Needed: 600 a year of the piece that joins a track sprocket to its drive shaft. Distances run outward from the shaft's collar face.

- Shaft: 40 mm, with a 45 mm collar at 0. A key 12 mm wide and 70 mm long stands 3 mm proud, from 3 to 73 mm.
- Sprocket: 15 mm plate with its inner face at 41.5 mm, a 60.3 mm bore, and four 11 mm holes on a 100 mm circle. Its M10 × 25 bolts enter from outside.
- The sprocket must run true and must not creep outward along the shaft.
- Room: the track's guide lugs come in to 76 mm radius. A side plate stands at 114 mm.
- Torque 300 N m at peak, in both directions, with 2.9 kN of track pull.
- Mud, water and grit.

The key decides the length. At 300 N m its flank carries 15 kN on 58 × 3 mm, or 86 MPa, so the hub needs the whole key and is 74 mm long. C45 bears that without hardening.

It is turned from bar, because bore, 60 mm spigot and flange face must share one axis. The spigot centres the sprocket. The 120 mm flange is 10 mm thick and tapped M10 on the 100 mm circle, so the bolts need no nuts. At 50 mm radius they share 6 kN, 1.5 kN each, which their clamping carries by friction.

The keyway is broached through, 12 mm wide and 23.3 mm from the axis. That clears the key's top by 0.3 mm and leaves 6.7 mm of wall. The collar stops the hub inward. Two M8 grub screws in the inner barrel, away from the keyway, stop it outward.

CAD program (CadQuery, mm):

```python
"""Sprocket hub."""

import cadquery as cq

TRACK_X = 415
SPROCKET_T = 15
SPROCKET_PCD, SPROCKET_PILOT, FLANGE_D, FLANGE_T, CARRIER_X = 100, 60, 120, 10, (366, 440)
SHAFT_D = 40


def half_section(profile):
    """A turned piece's profile, (diameter, z), as a closed wire in the XZ plane."""
    return cq.Workplane("XZ").polyline([(d / 2, z) for d, z in profile]).close()


CARRIER_IN, CARRIER_OUT = (x - TRACK_X + SPROCKET_T / 2 for x in CARRIER_X)  # from the sprocket's seat
CARRIER_ENDS = [[(SHAFT_D, tip - way * 0.5), (SHAFT_D + 1, tip), (SPROCKET_PILOT - 2, tip), (SPROCKET_PILOT, tip - way), (SPROCKET_PILOT, face), (FLANGE_D - 1, face), (FLANGE_D, face - way * 0.5)]
                for way, tip, face in ((-1, CARRIER_IN, -FLANGE_T), (1, CARRIER_OUT, 0))]
HUB_KEYWAY = (12, 23.3)
HUB_GRUBS = (90, 180)


def make_sprocket_hub():
    keyway = cq.Workplane("XY").box(*HUB_KEYWAY[::-1], 2 * (CARRIER_OUT - CARRIER_IN), centered=(False, True, True))
    grub = (
        cq.Workplane("YZ", origin=(SHAFT_D / 2 + 8, 0, (CARRIER_IN - FLANGE_T) / 2))
        .circle(8 / 2)
        .extrude(20 / 2, both=True)
    )
    hub = (
        half_section(CARRIER_ENDS[0] + CARRIER_ENDS[1][::-1])
        .revolve(360, (0, 0, 0), (0, 1, 0))
        .cut(keyway)
        .faces(">Z")
        .workplane(origin=(0, 0, 0))
        .polarArray(SPROCKET_PCD / 2, 45, 360, 4)
        .hole(10)
    )
    for turn in HUB_GRUBS:
        hub = hub.cut(grub.rotate((0, 0, 0), (0, 0, 1), turn))
    return hub


result = make_sprocket_hub()
```
